The leg of a walking cane slides in a tube with about 1 mm of play. This part takes up that play when a nut is tightened, and lets go when it is slackened.

- Datum: the tube's end face, 23 mm inside, pointing down. The part bears on it.
- The nut has a cone at 20 degrees to the axis, 26.1 mm across at 3.5 mm below the face and 23.2 mm at 7.5 mm. It moves 1 mm per turn.
- The part goes in through the nut's thread, 24.9 mm at its crests, which begins level with the face.
- The leg is 22 mm across, and up to 23 mm when damp. At long settings a 21.8 mm metal sleeve is gripped in its place.
- The leg's head, 22.6 mm across, must not pull through.
- Quantity: 150 a year.

A ring split once can close all round with one cone. I turn it in acetal, which slides on wood and metal without grease and flexes without taking a set at this small movement. It is 24.8 mm outside, so that it just drops through the thread, and 7 mm long. The front tapers at 20 degrees from 24.8 to 23.6 mm, to fit the nut's cone.

The bore is 22 mm, the size of the dry leg. To grip the 21.8 mm sleeve the ring closes by 0.2 mm, which uses 0.6 mm of the 5 mm slit and about a quarter turn of the nut. In a nut whose thread begins level with the face, it can open only about 0.1 mm on a damp leg before its back meets that thread, so any leg over 22.1 mm jams: a weak spot, and 0.9 mm short of the 23 mm in the brief. Opened for 23 mm, the ring is 25.8 mm outside and sits 0.5 / tan 20° = 1.4 mm higher in the nut. I have therefore asked the nut's designer to bore it 26.1 mm from the cone to 1.5 mm above the face, and to start its thread only there. The opened ring then has 0.15 mm of room a side and stays 0.1 mm below the thread, so its own shape can stay as it is. The nut keeps 5.5 of its 7 mm of thread, which is enough for tightening by hand. Until the nut is changed, a damp leg can still jam.

The leg's head overlaps the bore by 0.3 mm a side. That is little, but a pull drives the ring into the cone, which holds it shut.

CAD program (CadQuery, mm):

```python
"""Clamp ring.

Z = 0 is the ring's front end, 7 mm below the tube's end face; Z points up, toward that face.
Sizes that end in _AT are heights above the sole of the cane; the tube's end face is at SHAFT_AT.
"""

import math
import cadquery as cq

SHAFT_AT = 299
COLLAR_AT = 285
COLLAR_LIP = 5.5
LOWER_D = 22
NUT_AT = COLLAR_AT + COLLAR_LIP
NUT_NOSE_BORE = 23.2
NUT_LAND = 1
WEDGE = math.tan(math.radians(20))
RING_D = 24.8  # drops in through the nut's thread
RING_L = 7
RING_SLIT = 5
RING_AT = SHAFT_AT - RING_L
RING_NOSE_D = NUT_NOSE_BORE + 2 * WEDGE * (RING_AT - NUT_AT - NUT_LAND)
RING_CONE_L = (RING_D - RING_NOSE_D) / 2 / WEDGE

ring = (
    cq.Workplane("XZ")
    .polyline([
        (LOWER_D / 2, 0),
        (RING_NOSE_D / 2, 0),
        (RING_D / 2, RING_CONE_L),
        (RING_D / 2, RING_L),
        (LOWER_D / 2, RING_L),
    ])
    .close()
    .revolve(360, (0, 0, 0), (0, 1, 0))
)
slit = cq.Workplane("XY").box(RING_D, RING_SLIT, RING_L, centered=(False, True, False))

result = ring.cut(slit)
```
